Six supports hold up the plastic lid of a tractor's sensor canopy and tie it down to steel rails. Each stands between the tray's floor and the lid, whose inner faces are 219 mm apart. Both are 6 mm ASA. The tray has a 13.5 mm hole at each support, so that it can slide 2.75 mm any way as it warms; the lid has 9 mm holes. The lid weighs about 10 kg, and a branch may push it sideways with 500 N. Weight this high up makes the tractor less steady. It is needed 600 times a year, outdoors.

Round aluminium bar, 25.4 mm thick, is sawn to 219 mm and tapped M8, 20 mm deep, at both ends. One screw comes up through rail and tray, another down through the lid, so no loose nuts have to be held inside the canopy.

The foot sets the diameter. It must still cover the 13.5 mm hole when the tray has slid 2.75 mm, and 25.4 mm then leaves a land of 3.2 mm on the narrow side.

Strength is ample. A sixth of 500 N at the top bends the post with 18 N m, or 11 MPa. If the warm lid pushes its top 2 mm aside, that adds at most 110 MPa. That allows 6061-T6, and six posts weigh 1.8 kg where steel would weigh 5.2 kg. The bar needs no paint.

The part in CadQuery (millimetres):

```python
"""Roof post."""

import cadquery as cq

PITCH = {3: 0.5, 4: 0.7, 5: 0.8, 6: 1, 8: 1.25, 10: 1.5, 12: 1.75, 16: 2, 20: 2.5, 24: 1.5}  # ISO 261 coarse; only M24 is fine
TAP_DRILL = {3: 2.5, 4: 3.3, 5: 4.2, 6: 5, 8: 6.8, 10: 8.5, 12: 10.2, 16: 14, 20: 17.5, 24: 22.5}
SHELL = 6
TRAY_Z = 2085
ROOF_Z = 2316
ROOF_POST_D = 25.4


def tapped(body, face, size, depth):
    """Blind metric thread, with the tap drill three pitches deeper."""
    return (
        body.faces(face).workplane(origin=(0, 0, 0)).hole(size, depth)
        .faces(face).workplane(origin=(0, 0, 0)).hole(TAP_DRILL[size], depth + 3 * PITCH[size])
    )


diameter = ROOF_POST_D
length = ROOF_Z - TRAY_Z - 2 * SHELL
size = 8
depth = 20

bar = cq.Workplane("XY").circle(diameter / 2).extrude(length)
bar = tapped(bar, ">Z", size, depth)
bar = tapped(bar, "<Z", size, depth)

result = bar
```
